Sheets of this kind are stacked to form the stator core of an eight-pole servo motor, and the core's rim is also the motor's outer skin. Positions are from the motor axis.

- The rotor is 60.8 mm in diameter and needs a running gap of 0.6 mm. Its field in the gap is 0.39 T, alternating at up to 400 Hz.
- The winding needs 24 slots. Each takes 67 turns of 0.85 mm wire inserted by hand from the bore, a liner 0.25 mm thick, and a wedge of 4.2 × 0.5 mm.
- M5 tie screws pass at (±53.5, ±32). Two 5 mm pins, on one diagonal of (±32, ±53.5), locate the sheets.
- The neighbouring rings are 120 mm square, with corners cut back to 38.5 mm at a radius of 10 mm, where mounting bolts need room.
- 550,000 a year.

At 550,000 a year a progressive die is right: it pierces the holes, notches the slots, punches the bore and blanks the outline. The sheet is M400-50A, 0.5 mm thick, to hold down eddy currents at 400 Hz.

The bore is 62 mm. Teeth have parallel flanks 3.6 mm apart, so the flux is even along them: 0.39 T over a slot pitch of 8.1 mm becomes 0.88 T. The slots therefore widen outward, from a radius of 32 to 46 mm. Inside the liner that leaves 81 mm² for 38 mm² of copper, a fill of 47%, which hands can still manage.

A 2.5 mm opening lets the wires in a few at a time, and the tooth tips beside it hold the wedge. The slots' outer corners have a radius of 1.5 mm, which the folded liner can follow. Tie holes have clearance at 5.5 mm; two of the four 5 mm holes take the pins, which do the aligning.

The model, in CadQuery:

```python
"""Stator lamination."""

import math
import cadquery as cq

FRAME = 120
RELIEF = 38.5  # the corners are cut back to here, for the heads of the mounting bolts
RELIEF_R = 10
EDGE_R = 1.2
SHEET = 0.5
LOBE_FAR, LOBE_NEAR = 53.5, 32  # screws and pins lie in the eight lobes beside the corner reliefs
TIE_D = 5
PIN_D = 5
STATOR_BORE = 62
SLOTS, TOOTH = 24, 3.6
SLOT_TOP, SLOT_BOTTOM, SLOT_OPENING, SLOT_R = 32, 46, 2.5, 1.5
SLOT_PITCH = 360 / SLOTS
CLEARANCE = {2.5: 2.9, 3: 3.4, 4: 4.5, 5: 5.5}
CORNERS = [(1, 1), (-1, 1), (-1, -1), (1, -1)]
TIE_SPOTS = [(i * LOBE_FAR, j * LOBE_NEAR) for i, j in CORNERS]
PIN_SPOTS = [(i * LOBE_NEAR, j * LOBE_FAR) for i, j in CORNERS]


def tan(degrees):
    return math.tan(math.radians(degrees))


def body_blank(length):
    """The square with relieved corners that every section of the body has."""
    reliefs = (
        cq.Workplane("XY")
        .rarray(2 * RELIEF + FRAME, 2 * RELIEF + FRAME, 2, 2)
        .rect(FRAME, FRAME)
        .extrude(length)
        .edges("|Z")
        .fillet(RELIEF_R)
    )
    return (
        cq.Workplane("XY")
        .rect(FRAME, FRAME)
        .extrude(length)
        .cut(reliefs)
        .edges("|Z")
        .filter(lambda e: max(abs(e.Center().x), abs(e.Center().y)) > FRAME / 2 - EDGE_R)
        .fillet(EDGE_R)
    )


def slot_half_width(radius):
    """The teeth have parallel flanks, so the slots widen outward."""
    return radius * tan(SLOT_PITCH / 2) - TOOTH / 2 / math.cos(math.radians(SLOT_PITCH / 2))


def slot_punch(length):
    """The slot on +X with its opening to the bore."""
    narrow, wide = slot_half_width(SLOT_TOP), slot_half_width(SLOT_BOTTOM)
    opening = cq.Workplane("XY").center(SLOT_TOP - 1, 0).rect(2, SLOT_OPENING).extrude(length)
    return (
        cq.Workplane("XY")
        .polyline([(SLOT_TOP, -narrow), (SLOT_BOTTOM, -wide), (SLOT_BOTTOM, wide), (SLOT_TOP, narrow)])
        .close()
        .extrude(length)
        .edges("|Z")
        .edges(">X")
        .fillet(SLOT_R)
        .union(opening)
    )


punch = slot_punch(SHEET).val()
slots = (
    cq.Workplane("XY")
    .polarArray(0, SLOT_PITCH / 2, 360, SLOTS)
    .eachpoint(lambda loc: punch.moved(loc))
)

lamination = (
    body_blank(SHEET)
    .faces(">Z")
    .workplane(origin=(0, 0, 0))
    .hole(STATOR_BORE)
    .pushPoints(TIE_SPOTS)
    .hole(CLEARANCE[TIE_D])
    .pushPoints(PIN_SPOTS)
    .hole(PIN_D)
    .cut(slots)
)

result = lamination
```
